Six a year, three in each robot: the moving end of a screw drive that pushes a robot's shoulder sideways or nods its neck. A motor turns the screw, and this part must travel along it without turning.

Datum: the axis of the 5 mm pin at the driven end, which lies in a fork 14.4 mm wide.
- The screw points at the pin. It has a trapezoidal thread of 20 mm outside and 14 mm root diameter, lead 10 mm, 80 mm long.
- Fully in, the screw's tip is 13 mm from the pin's axis. Fully out, it is 77 mm away.
- Push and pull reach 335 N, the motor's limit.
- The part passes through a window 31 mm wide.

It runs greased, indoors, and must still hold the screw safely when fully out.

The part is a nut, a tube and an eye in one. Sintered PA12 gives all three without assembly, runs on a greased screw, and needs no tool for six a year.

The nut is 16 mm long and lies 76 to 92 mm from the pin. Fully out, the screw still reaches more than 14 mm into it. The thread is 0.7 mm larger in diameter than the screw's, and both its ends are chamfered 2 mm deep so that it has no feather edge.

Behind the nut a 21.5 mm bore clears the screw. It ends 12 mm from the pin, which leaves 1 mm at the tip when fully in. The outside is 27 mm, so the wall is 2.75 mm and the tube passes the window.

The eye is 14 mm wide, with 0.4 mm of play in the fork. Its pressure on the pin is 335 / (5 × 14) = 4.8 MPa. A 5 mm cross hole near the closed end lets the loose powder out and grease in.

The model, in build123d:

```python
"""Piston. z = 0 is the nut's open end; the pin's axis, the brief's datum, lies along y at z = 92."""

import math
from build123d import *

X, Y, Z, O = Vector(1, 0, 0), Vector(0, 1, 0), Vector(0, 0, 1), Vector(0, 0, 0)
ADD = Mode.ADD
CUT = Mode.SUBTRACT
RUN = 0.4  # play of a printed running fit, on the diameter or across a fork
PIN_D = 5
EYE_W = 14
EYE_R = 8


def frame(origin=O, z=Z, x=None):
    return Plane(origin=origin, z_dir=z) if x is None else Plane(origin=origin, x_dir=x, z_dir=z)


def polar(r, degrees):
    return Vector(r * math.cos(math.radians(degrees)), r * math.sin(math.radians(degrees)), 0)


def both(v):
    return (-v, v)


def block(xs, ys, zs, mode=ADD, on=Plane.XY):
    """A box between the given limits."""
    with Locations(on.location * Pos(sum(xs) / 2, sum(ys) / 2, sum(zs) / 2)):
        Box(abs(xs[1] - xs[0]), abs(ys[1] - ys[0]), abs(zs[1] - zs[0]), mode=mode)


def rounds(d, way, span, spots=(O,), mode=ADD):
    """A cylinder at each spot; span is measured from the spot along way."""
    with Locations(*[frame(Vector(p) + way * (sum(span) / 2), way).location for p in spots]):
        Cylinder(d / 2, abs(span[1] - span[0]), mode=mode)


def holes(d, way, span, spots=(O,)):
    rounds(d, way, span, spots, CUT)


def turned(profile, way=Z, spots=(O,), mode=ADD):
    """A profile of (radius, height) revolved about way, at each spot."""
    with BuildPart() as form:
        with BuildSketch(Plane.XZ):
            Polygon(*profile, align=None)
        revolve(axis=Axis.Z)
    with Locations(*[frame(p, way).location for p in spots]):
        add(form.part, mode=mode)


SCREW_D = 20
SCREW_ROOT = 14
SCREW_LEAD = 10
NUT_L, PISTON_D, PISTON_BORE, PISTON_L = 16, 27, 21.5, 92
THREAD_END = 2  # depth of the chamfers that end a lead screw's and a nut's thread without a feather edge


def helix(root, tip, lead, turns, crest, flank):
    """A right-hand trapezoidal thread from z = 0, where its crest faces +x."""
    a, b = 180 * crest / lead, 180 * (crest + 2 * flank) / lead
    with BuildSketch() as cut:
        with BuildLine():
            ThreePointArc(polar(tip / 2, -a), polar(tip / 2, 0), polar(tip / 2, a))
            ThreePointArc(polar(root / 2, b), polar(root / 2, 180), polar(root / 2, -b))
            for s in both(1):
                Spline(*[polar(tip / 2 + (root - tip) * k / 16, s * (a + (b - a) * k / 8)) for k in range(9)])
        make_face()
    turn = Solid.extrude_linear_with_rotation(cut.face(), (0, 0, 0), (0, 0, lead), 360)
    ends = turn.faces().filter_by(GeomType.PLANE).sort_by(Axis.Z)
    sides = [f for f in turn.faces() if f.geom_type != GeomType.PLANE]
    return Solid(Shell([ends[0], Pos(0, 0, lead * (turns - 1)) * ends[1], *(Pos(0, 0, lead * k) * f for k in range(turns) for f in sides)]))


def nut_thread(low):
    """The lead screw's thread through a nut that starts at low; the groove faces +x at z = 0."""
    with Locations((0, 0, SCREW_LEAD * math.floor(low / SCREW_LEAD - 0.05))):
        add(helix(SCREW_ROOT + 0.7, SCREW_D + 0.7, SCREW_LEAD, 3, 3.7, 1.3), mode=CUT)
    for way, z in ((Z, low), (-Z, low + NUT_L)):
        turned([(0, 0), (PISTON_BORE / 2, 0), (SCREW_ROOT / 2, THREAD_END), (0, THREAD_END)], way, [Z * z], CUT)


top = PISTON_L - EYE_R - 1
with BuildPart() as piston:
    turned([(0, 0), (PISTON_D / 2 - 1, 0), (PISTON_D / 2, 1), (PISTON_D / 2, top - 3), (PISTON_D / 2 - 3, top), (0, top)])
    nut_thread(0)
    holes(PISTON_BORE, Z, (NUT_L, top - 3))
    block(both(EYE_R), both(EYE_W / 2), (top, PISTON_L))
    rounds(2 * EYE_R, Y, both(EYE_W / 2), [Z * PISTON_L])
    holes(PIN_D + RUN, Y, both(EYE_W), [Z * PISTON_L])
    holes(5, X, both(PISTON_D), [Z * (top - 10)])  # lets the powder out and the grease in

result = piston.part
```
